The control box of a battery cart hangs under the rear of the frame, one support at each side. Design that support.

- Heights are from the top of the box's mounting ears, distances from the box's back wall toward the operator.
- The frame's two lower flanges are 30 mm up. One spans -175 to -105 mm, the other 220 to 260 mm.
- Each ear is 40 mm wide and 210 mm long. It has 11 mm holes on its centreline at 55 and 155 mm.
- The box weighs about 45 kg with its contents. Allow three times its weight for floor joints.
- The box must come off from below, with nobody holding a spanner above it.
- Yearly need: 80.

The support bridges a 325 mm gap between the flanges and fills a 30 mm drop, so one solid bar does both. I saw 370 mm of 40 x 30 S235 flat. It laps 20 under one flange and 25 under the other, enough for a fillet weld at each end.

Strength doesn't set the section. Half the box at three times its weight is 660 N, which at mid-span gives 54 N m. Across a bolt hole the bar has 4,500 mm³, so the stress is 12 MPa. The 30 height is simply the drop, and the 40 width matches the ear.

Two M10 threads at 55 and 155 let the box be bolted up from below without nuts. They are tapped after welding, so that weld pull doesn't shift them against the ears, and they are masked from paint.

CAD program (build123d, mm):

```python
"""Box bar."""

from build123d import *

FLOOR_GAP = 50
SKIRT_H = 390
BEAM_Z = FLOOR_GAP + SKIRT_H
BOX_H = 350
BOX_D = 210
BOX_Z = 235
BAR_W, BAR_H, BAR_L, BAR_BACK, BOX_BOLTS = 40, BEAM_Z - BOX_Z - BOX_H / 2, 370, 125, (55, BOX_D - 55)
Z = Vector(0, 0, 1)


def block(length, width, z0, z1, r=0.0, x=0.0, y=0.0, mode=Mode.ADD):
    with BuildSketch(Plane.XY.offset(z0)) as outline:
        with Locations((x, y)):
            RectangleRounded(length, width, r) if r else Rectangle(length, width)
    extrude(outline.sketch, z1 - z0, dir=Z, mode=mode)


with BuildPart() as bar:
    block(BAR_L, BAR_W, 0, BAR_H, x=BAR_L / 2 - BAR_BACK)
    with Locations(*[(x, 0) for x in BOX_BOLTS]):
        Hole(10 / 2)

result = bar.part
```
